- The gimbal's half of a quick release under a drone. It hangs an 11 kg camera gimbal from a clamp ring.
- Datum: the ring's lower face. The ring's bore is 36.05 mm and 28 mm high, with a plate above.
- A sprung 5 mm pin enters the bore radially by 2.7 mm, 13 mm up. It must hold the gimbal if the clamp opens, and be pushed back as the gimbal goes in.
- Below that pin the ring has a keyway, 3.2 mm wide and 5.5 mm high from the datum.
- Pan shaft: 25 mm, ending 8.5 mm below the datum, with six M4 threads on an 8 mm radius. The shaft stands still; the motor's housing turns round it with the gimbal, and begins 14 mm below the datum.
- Pan torque: 1.1 N m at peak. The heading must be the same at each fitting.
- Ten a year.

I turn this from 6061 bar. A 36 mm stem enters the ring by 26 mm, 2 mm short of the plate, so the 42 mm flange seats on the ring's lower face. The top 5 mm tapers to 30 mm: it finds the bore and pushes the sprung pin back.

The pin drops into a groove 5.4 mm wide and 3 mm deep, centred 13 mm above the flange. It carries the gimbal without the clamp.

Below, a 25.03 mm recess, 4 mm deep, centres the shaft. Six M4 screws go in from above through a 24 mm bore. Their heads reach 11.5 mm from the axis, so they just fit, and 3 mm of wall remains behind the groove. The floor under them is 9 mm thick.

A 3 mm dowel, pressed in 3 mm above the flange, enters the keyway. It fixes the heading and takes the pan torque: 1.1 N m at 18 mm is only 61 N.

CAD program (build123d, mm):

```python
"""Spigot. z is up, and the origin is on its lower face, 12.5 mm below the ring's lower face."""

import math
from collections import namedtuple
from build123d import *

CLEAR = {2.5: 2.9, 3: 3.4, 4: 4.5, 5: 5.5, 6: 6.4, 6.35: 6.6}
LEAD_IN = 0.4
ISOLATOR_Z = 466
ISOLATOR_H = 38
RED_H = 6
SPIDER_Z = ISOLATOR_Z + ISOLATOR_H + RED_H
RELEASE_H = 28
SPIGOT_D = 36
SPIGOT_IN = 26
SPIGOT_FLANGE = 42
NOSE_D = 30
NOSE_L = 5
KEY_Z = 3
LEVER_Z = 13
GROOVE_W = 5.4
GROOVE_DEEP = 3
PAN_Z = 468
ROLL_RANGE = (-40, 40)
Bearing = namedtuple("Bearing", "bore outer width ring lip_hole shoulder")
MAIN_BEARING = Bearing(25, 37, 7, 28.8, 33.5, 27)
Drive = namedtuple("Drive", "height tail stack stator_z collar front screw screws screw_r grip stop_r swing")
LONG = Drive(55, 33.5, 36, 12.5, 27, MAIN_BEARING, 4, 6, 8, 9, 22.5, ROLL_RANGE)  # pan and roll
PILOT_PLAY = 0.03
RUN_GAP = 1.5
PILOT_H = 4
ACCESS_D = 24
STOP_HOLE = 2.98
X = Vector(1, 0, 0)
Z = Vector(0, 0, 1)
UP = (Align.CENTER, Align.CENTER, Align.MIN)
CUT = Mode.SUBTRACT


def polar(r, angle):
    return r * math.cos(math.radians(angle)), r * math.sin(math.radians(angle))


def facing(origin, z, x=None):
    return Location(Plane(origin=origin, z_dir=z, x_dir=x))


def spot(place, *point):
    return (place * Pos(*point)).position


def rod(at, along, d, length, mode=Mode.ADD):
    with Locations(facing(at, along)):
        Cylinder(d / 2, length, align=UP, mode=mode)


def drill(at, along, d, depth):
    rod(at, along, d, depth, CUT)


def seat(at, along, d, depth, through=False):
    """A fitted bore with a lead-in at its mouth, or at both."""
    drill(at, along, d, depth)
    for place in [facing(at, along)] + [facing(Vector(at) + along * depth, -along)] * through:
        with Locations(place):
            Cone(d / 2 + LEAD_IN, d / 2, LEAD_IN, align=UP, mode=CUT)


def outline(points, radius=0):
    """A flat face through the points, with rounded corners."""
    face = Face(Wire.make_polygon([tuple(point) for point in points]))
    face = face.fillet_2d(radius, face.vertices()) if radius else face
    return face if face.normal_at().Z > 0 else -face


def spin(points):
    """Revolves (radius, z) points about z."""
    revolve(Plane.XZ * outline(points), Axis.Z)


def shaft_screws(drive):
    return [polar(drive.screw_r, 360 * k / drive.screws) for k in range(drive.screws)]


def shaft_seat(at, out, drive):
    """A pilot and the screw holes for a drive's shaft, in the face that looks along out."""
    face = facing(at, out, Z if abs(out.Z) < 0.5 else X)
    seat(at, -out, drive.front.bore + PILOT_PLAY, PILOT_H)
    for x, y in shaft_screws(drive):
        drill(spot(face, x, y, 0), -out, CLEAR[drive.screw], PILOT_H + drive.grip)


SPIGOT_SEAT = SPIDER_Z - RELEASE_H - PAN_Z - RUN_GAP

r, flange, top = SPIGOT_D / 2, SPIGOT_FLANGE / 2, SPIGOT_SEAT + SPIGOT_IN
low, high = (SPIGOT_SEAT + LEVER_Z + side * GROOVE_W / 2 for side in (-1, 1))
with BuildPart() as p:
    spin([(0, 0), (flange - 1, 0), (flange, 1), (flange, SPIGOT_SEAT), (r, SPIGOT_SEAT), (r, low), (r - GROOVE_DEEP, low), (r - GROOVE_DEEP, high), (r, high),
          (r, top - NOSE_L), (NOSE_D / 2, top), (0, top)])
    drill((0, 0, top), -Z, ACCESS_D, top - PILOT_H - LONG.grip)
    drill((0, 0, SPIGOT_SEAT + KEY_Z), X, STOP_HOLE, r)
    shaft_seat((0, 0, 0), -Z, LONG)

result = p.part
```
